Design the coupling between a robot's roll reducer and its forearm; 2,000 a year. Take the reducer's turning output face as datum: it is 100 mm across with ten M5 threads on an 80 mm circle. Behind it, the reducer's fixed case is 142 mm in diameter from 9 to 30 mm back, where the elbow housing begins. In front, at 6 mm, comes the forearm's end face, with a recess 100 mm wide and 4 mm deep, a 93 mm opening through the recess's floor, which leaves room for screw heads, and eight M6 screws on a 136 mm circle, at 47° and 66° above and below the horizontal on both sides. A cable guide tube, pressed in, needs a 57 mm bore on the axis. The joint carries about 500 N m of tilt when the arm brakes and 105 N m of roll, and welding dust must be kept off the gap at the reducer's bearing.

Everything here is round and concentric, so it is turned from 6061-T6 bar, light enough for a piece out beyond the elbow.

The middle is 9 mm thick under the ten M5 heads. In tilt the worst screw sees 4 × 500 / (10 × 0.08) = 2.5 kN, well below its preload. A 100 mm spigot, 3 mm high, centres the forearm and stays 1 mm short of the recess floor. On the other side a recess fits over the output's rim, so reducer and forearm share one axis.

Outside that rim the flange is 14 mm thick, because the M6 screws thread into it there. It clears the fixed case by 1 mm.

A 4 mm skirt runs back over the case with 1 mm of gap all round and ends 2 mm from the housing. It makes a long, narrow path for dust without a rubbing seal. A 4 mm reamed hole in the rim takes a gauge pin for the roll axis's zero.

CAD program (CadQuery, mm):

```python
"""Roll flange."""

import math
import cadquery as cq


def polar(radius, angle):
    return radius * math.cos(math.radians(angle)), radius * math.sin(math.radians(angle))


BARREL_R = 77
R_OUTPUT_X = 302
ROLL_FLANGE_FRONT = 308
ROLL_FLANGE_PROFILE = [(72, -28), (75.5, -28), (76, -27.5), (76, 5.5), (75.5, 6), (50, 6), (50, 8.5), (49.5, 9), (29, 9), (28.5, 8.5), (28.5, 0), (50.02, 0), (50.02, -7.5), (50.52, -8), (72, -8)]
R_OUTPUT_BOLTS = cq.Workplane("XY").polarArray(40, 0, 360, 10).circle(5.5 / 2).extrude(9)
TUBE_BOLTS = (
    cq.Workplane("XY", origin=(0, 0, ROLL_FLANGE_FRONT - R_OUTPUT_X))
    .pushPoints([polar(68, s * a + turn) for a in (47, 66) for s in (1, -1) for turn in (0, 180)])
    .circle(6 / 2)
    .extrude(-14)
)
ZERO_HOLE = (
    cq.Workplane("XZ", origin=(0, BARREL_R - 1, ROLL_FLANGE_FRONT - 7 - R_OUTPUT_X))
    .circle(4 / 2)
    .extrude(6)
)

flange = (
    cq.Workplane("XZ")
    .polyline(ROLL_FLANGE_PROFILE)
    .close()
    .revolve(360, (0, 0, 0), (0, 1, 0))
    .cut(R_OUTPUT_BOLTS)
    .cut(TUBE_BOLTS)
    .cut(ZERO_HOLE)
)

result = flange
```
